Two of these hold a tilting plate at its ends, with about 80 N on each pivot; 60 a year. From the table and the middle plane, the pivot is 205 high. Its bush is 14 outside and 12 long and enters from the inner face, and a 20 mm spring stack seats 13 outward of that face. Beside the inner face turns a sector of 74 radius. It needs, measured from the pivot and seen from outside, a 6 mm stop pin 40 below, an M8 clamp stud at radius 59, 50° below the right-hand horizontal, and an M12 × 1.5 index plunger, 20 long, at radius 50, 35° below the left. Its scale, at radius 67 to 73, is read in that last direction. Two stacked 60 mm square bars meet the inner face, with M8 cores on diagonals, ±15 from each bar's middle. The table has M6 threads at ±73.

All the holes but two face one way, so I mill the stand from 20 mm plate, its outline, bores, recess and counterbores in one clamping, and drill the two in the foot in a second. A laser would leave the edge that stands on the table rough and out of square. That thickness holds the whole plunger thread. A 22 mm recess, 7 mm deep, leaves 13 mm for the bush and seats the springs.

The upright part is 110 mm wide. In the scale's direction its edge lies 55 / cos 35° = 67 mm from the pivot, so the scale just shows beside it, and a small notch in the edge is the pointer. An end mill can't cut its sharp root, so a 90° V cutter does, in a third clamping with that edge up.

The foot widens to 170 mm and is 45 mm high. Long M6 screws pass down through it at ±73, and there their heads clear the upright and its 8.5 mm corner radius. Four M8 screws in counterbores clamp 11 mm of plate to the bars. The top is rounded to 25 mm, and the stand is tumbled, as hands work around it.

The model, in build123d:

```python
"""Stand."""

import math
from build123d import *

CLEARANCE = {3: 3.4, 4: 4.5, 5: 5.5, 6: 6.6, 8: 9.0, 12: 13.5}
COUNTERBORE = {3: 6.5, 4: 7.5, 5: 9.5, 6: 11.0, 8: 14.0}
BAR, BAR_CORES = 60, 15  # 60 x 60, two 8 slots a side, four cores
DIAGONAL = [(-BAR_CORES, -BAR_CORES), (BAR_CORES, BAR_CORES)]
PIN_SEAT = 5.98
STAND_W, STAND_H, STAND_T, STAND_FOOT, STAND_HOLES = 110, 230, 20, (170, 45), 146
PEDESTAL_BOLTS = [(u, v + BAR * (k + 0.5)) for k in (0, 1) for u, v in DIAGONAL]
PIVOT_H = 205
TILT_PIN_R = 40
LOCK_R, LOCK_ANGLE = 59, -50  # the clamp levers, from the pivot
BUSH_D = 14
SCALE_ANGLE = 215
INDEX_NOTCH = 1.5
PLUNGER_R = 50
UP = (0, 0, 1)
RIGHT = (1, 0, 0)
BACK = (0, 1, 0)
BELOW = (Align.CENTER, Align.CENTER, Align.MAX)


def on(x, y, z, way=UP, across=None):
    """A place whose z axis points along way, and its x axis along across."""
    return Location(Plane((x, y, z), x_dir=across or (BACK if way[0] else RIGHT), z_dir=way))


def polar(r, angle):
    return r * math.cos(math.radians(angle)), r * math.sin(math.radians(angle))


def mirrored(half):
    """A closed outline from its right half."""
    return [*half, *[(-x, y) for x, y in reversed(half) if x]]


def spots(points, z, way=UP):
    """Places at these x, y on the face at z."""
    return [on(x, y, z, way) for x, y in points]


def holes(places, d, depth):
    with Locations(*places):
        Cylinder(d / 2, depth, align=BELOW, mode=Mode.SUBTRACT)


def counterbores(places, m, through, grip):
    holes(places, CLEARANCE[m], through)
    holes(places, COUNTERBORE[m], through - grip)


PEDESTAL_GRIP, TRUNNION_SINK = 11, (22, 7)
LOCK = Pos(0, PIVOT_H) * Rot(0, 0, LOCK_ANGLE) * Pos(LOCK_R, 0)
PLUNGER = Pos(0, PIVOT_H) * Pos(*polar(PLUNGER_R, SCALE_ANGLE))

foot, rise = STAND_FOOT
with BuildPart() as part:
    with BuildSketch() as sketch:
        Polygon(*mirrored([(foot / 2, 0), (foot / 2, rise), (STAND_W / 2, rise), (STAND_W / 2, STAND_H)]), align=None)
        fillet(sketch.vertices().group_by(Axis.Y)[-1], 25)
        fillet([v for v in sketch.vertices() if abs(v.X) == STAND_W / 2 and v.Y == rise], 8.5)
        with Locations((-STAND_W / 2, PIVOT_H - STAND_W / 2 * math.tan(math.radians(SCALE_ANGLE)))):
            RegularPolygon(INDEX_NOTCH, 4, mode=Mode.SUBTRACT)
    extrude(amount=STAND_T)
    counterbores(spots(PEDESTAL_BOLTS, STAND_T), 8, STAND_T, PEDESTAL_GRIP)
    holes([on(0, PIVOT_H, STAND_T)], BUSH_D, STAND_T)
    holes([on(0, PIVOT_H, STAND_T)], *TRUNNION_SINK)
    holes([LOCK * Pos(0, 0, STAND_T)], CLEARANCE[8], STAND_T)
    holes([PLUNGER * Pos(0, 0, STAND_T)], 12, STAND_T)  # M12 x 1.5
    holes([on(0, PIVOT_H - TILT_PIN_R, STAND_T)], PIN_SEAT, STAND_T)
    holes([on(s * STAND_HOLES / 2, rise, STAND_T / 2, BACK) for s in (-1, 1)], CLEARANCE[6], rise)

result = part.part
```
